The spring balancer of a robot rocks about 20° either way on two of these pins, one on each side. Each is fixed in an arm of the turret and reaches into a bush in the balancer's housing.

Take the outer face of the turret's arm as datum, and count depth inward:

- a 40 H7 bore through the arm, which ends at 42;
- the bush, 40 bore, from 43 to 63;
- the springs' space, from 65 on, which must stay free.

Round the bore, the outer face has four M8 threads on a 62 circle. The pin must come out to the outside, so that the balancer can be removed.

Radial load on each pin: 12.4 kN, half of the balancer's greatest pull. 8,000 pins a year.

The pin reaches 63 mm in, so it fills the whole bush and stays 2 mm short of the springs. It is turned 0.04 under 40 and slides into the bore by hand, with a 1 mm chamfer to lead it through the bush.

The load acts in the middle of the bush, 11 mm from the arm. Bending is 12,400 × 11 / 6,280 mm³ = 22 MPa, and the bush sees 12,400 / (40 × 20) = 15.5 MPa. Strength therefore doesn't decide the steel. I choose 42CrMo4 for a harder running surface than mild steel offers.

An 84 mm flange, 10 thick, is turned in one piece with the pin. Four 9 mm holes take M8 screws, which stop the pin from turning or wandering. All of them are undone from outside, and the pin then draws straight out, but only from an unloaded balancer. Even with the robot's lower arm upright, the springs pull 12.8 kN, 6.4 kN on each pin. So before any screw is undone, the lower arm is set upright and secured, and the balancer is hung from a hoist. Then, with all screws still tight, the balancer's rod is turned out of its eye, which stays on the lower arm. After 2 mm, two thirds of a turn of the M24 thread, the lock nuts on the rod rest on the lid and hold the springs; a little further, and the eye is loose on its pin.

The part in CadQuery (millimetres):

```python
"""Trunnion pin, along z from the flange's outer side. The outer face of the turret's arm lies at z = 10, and depth runs toward +z."""

import cadquery as cq

LEAD_IN = 0.5
PLAY = 0.04
CLEAR = {3: 3.4, 4: 4.5, 5: 5.5, 6: 6.6, 8: 9, 10: 11, 12: 13.5, 16: 17.5, 20: 22}
PIN_DIAMETER = 40
PIN_FLANGE = 84
PIN_SCREWS = 62

flange = (
    cq.Workplane("XY")
    .circle(PIN_FLANGE / 2)
    .extrude(10)
    .faces("|Z")
    .edges()
    .chamfer(LEAD_IN)
    .faces(">Z")
    .workplane(origin=(0, 0, 10))
    .polarArray(PIN_SCREWS / 2, 45, 360, 4)
    .hole(CLEAR[8])
)

pin = (
    cq.Workplane("XY")
    .circle((PIN_DIAMETER - PLAY) / 2)
    .extrude(73)
    .faces(">Z")
    .edges()
    .chamfer(1)
)

result = flange.union(pin)
```
